- Keeps hands and clothing off a spare shaft end that turns at 1,150 rpm.
- Datum: the floor of the socket in the bearing retainer, on the shaft axis.
- The socket has a parallel 2 in pipe thread, 60.3 mm across, from 4 to 16 mm above its floor. The floor is a ring round a 56.6 mm hole.
- The shaft is 38 mm in diameter near the floor and 34.925 mm from 20 mm on, with an open keyseat. It ends 85 mm from the floor.
- A disc, 58.3 mm across and 3 mm thick, is welded over the far end.
- The space inside is dry. The guard must come off by hand tools when the shaft is used.
- No load beyond knocks. 25 a year.

Standard 2 in steel pipe already has the 60.3 mm outside diameter that the socket's thread needs, so the guard is a cut length of it. Its 52.5 mm bore leaves at least 7.2 mm round the shaft, and its 3.9 mm wall stands up to knocks. S235 lets the end disc be welded on.

At 90 mm long, the tube holds the disc 5 mm beyond the end of the shaft. The disc is 2 mm smaller than the pipe, which leaves a corner for the weld.

One end is threaded on the lathe for 25 mm, more than the socket's 16 mm depth, so the tube screws down until its end meets the floor and tightens there. A 1.5 mm chamfer helps the thread to start. It leaves a ring of contact only 0.35 mm wide on the floor, which is enough for a guard that carries no load.

The part in FreeCAD (millimetres):

```python
"""Guard tube."""

import FreeCAD as App
import Part
from FreeCAD import Vector

PIPE_2 = 60.3  # straight 2 in pipe thread of the dry guard, which tightens on its end face
GUARD_L = 90
GUARD_BORE = 52.5


def rims(shape, *places):
    """The circular edges at these (diameter, z) places."""
    return [e for e in shape.Edges if isinstance(e.Curve, Part.Circle) for d, z in places
            if abs(e.Curve.Radius - d / 2) < 0.01 and (e.Curve.Center - Vector(0, 0, z)).Length < 0.01]


tube = Part.makeCylinder(PIPE_2 / 2, GUARD_L)
tube = tube.cut(Part.makeCylinder(GUARD_BORE / 2, GUARD_L + 2, Vector(0, 0, -1)))
tube = tube.makeChamfer(1.5, rims(tube, (PIPE_2, 0)))

result = tube
Part.show(result)
```
